To make a toy robot waddle, each wheel is carried 12 mm off its drive shaft, and this piece carries it. The shaft ends in 16 serrations, 6 mm across and 5.5 mm long, with a pilot hole for a 2.2 mm screw; their shoulder stands 0.6 mm above the motor case. Round the shaft the case may have a ring of 12.4 mm bore, 15 mm outside and 3.5 mm high. The wheel's hub has a socket for the same serrations, 5.7 mm deep, and an M3 centre bolt whose lock nut, 4 mm high, lies on the case side. The tyre's middle is 9.5 mm beyond the hub's face. The arm passes on 0.24 N m and, at worst, 30 N of floor load. 20,000 a year are needed.

Serrations at both ends carry the torque, so neither screw has to. A socket takes the shaft, and a spigot 5 mm high enters the wheel. With 16 teeth the two arms of a robot can be set exactly opposite each other.

The hub is 11.6 mm across, to turn inside the ring, and 5.5 mm high. That height is for the lock nut: the arm's underside runs 6.1 mm above the case, and the nut keeps 2.1 mm. Its corners pass the ring by 1.3 mm.

The arm is 24 × 12 mm and 2.4 mm thick. When it points at the floor, 30 N acts 10.7 mm from its middle plane, and 321 N mm on that section gives 28 MPa. ABS stands about 40.

It is injection moulded and parts under the arm, so hub and spigot pull in opposite directions. Both lean 0.6 degrees, and the serrations have lead-ins so that a child finds the fit.

CAD program (CadQuery, mm):

```python
"""Crank arm. Hub on the motor's spline at the origin; one pitch along +x a splined spigot keys the wheel."""

import math
import cadquery as cq

PITCH = 12
PLATE = 2.4
PLATE_CORNER = 3
DRAFT = 0.6  # degrees, on moulded walls
LEAD_IN = 0.3
WASHER_BORE = 3.2
CASE_HOLE = 2.4
SPLINE_TEETH, SPLINE_D, SPLINE_ROOT, SPLINE_L, SPLINE_PLAY = 16, 6, 5.2, 5.5, 0.06
HUB_D = 11.6
ARM_HUB, ARM, ARM_SPIGOT = 5.5, PLATE, 5
ARM_H = ARM_HUB + ARM


def slope(height, degrees=DRAFT):
    """How far a drafted wall leans over that height."""
    return height * math.tan(math.radians(degrees))


def polar(r, degrees):
    return (r * math.cos(math.radians(degrees)), r * math.sin(math.radians(degrees)))


def level(z, x=0):
    return cq.Workplane("XY", origin=(x, 0, z))


def turned(points, x=0):
    """Round feature about the vertical axis at x, from its half section (r, z)."""
    return cq.Workplane("XZ", origin=(x, 0, 0)).polyline(points).close().revolve(360, (0, 0, 0), (0, 1, 0))


def spline(z, length, play=0, x=0):
    """Serrations of the shaft ends; with play, of their sockets."""
    step = 360 / SPLINE_TEETH
    flanks = ((SPLINE_ROOT, -0.34), (SPLINE_D, -0.15), (SPLINE_D, 0.15), (SPLINE_ROOT, 0.34))
    points = [polar(d / 2 + play, (k + share) * step) for k in range(SPLINE_TEETH) for d, share in flanks]
    return level(z, x).polyline(points).close().extrude(length, taper=DRAFT)


def socket_lead_in():
    return turned([(0, 0), (SPLINE_D / 2 + 0.15, 0), (SPLINE_ROOT / 2 - 0.15, 0.7), (0, 0.7)])


def spline_lead_in(z, x):
    """What is turned off the end of a spline that ends at z."""
    return turned([(SPLINE_ROOT / 2 - 0.1, z), (SPLINE_D / 2 + 0.1, z), (SPLINE_D / 2 + 0.1, z - 0.6)], x)


hub = HUB_D / 2
outline = cq.Sketch().rect(2 * PITCH, PITCH).vertices().fillet(PLATE_CORNER)
bore_l = ARM + ARM_SPIGOT

result = (
    level(ARM_HUB, PITCH / 2)
    .placeSketch(outline)
    .extrude(ARM, taper=DRAFT)
    .union(turned([(0, 0), (hub - slope(ARM_HUB) - LEAD_IN, 0), (hub - slope(ARM_HUB), LEAD_IN), (hub, ARM_HUB), (0, ARM_HUB)]))
    .union(spline(ARM_H, ARM_SPIGOT, x=PITCH))
    .cut(spline_lead_in(ARM_H + ARM_SPIGOT, PITCH))
    .cut(level(ARM_HUB, PITCH).circle(WASHER_BORE / 2 + slope(bore_l)).extrude(bore_l, taper=DRAFT))
    .cut(level(ARM_HUB).circle(CASE_HOLE / 2).extrude(ARM, taper=DRAFT))
    .cut(spline(0, SPLINE_L + 0.2, SPLINE_PLAY))
    .cut(socket_lead_in())
)
```
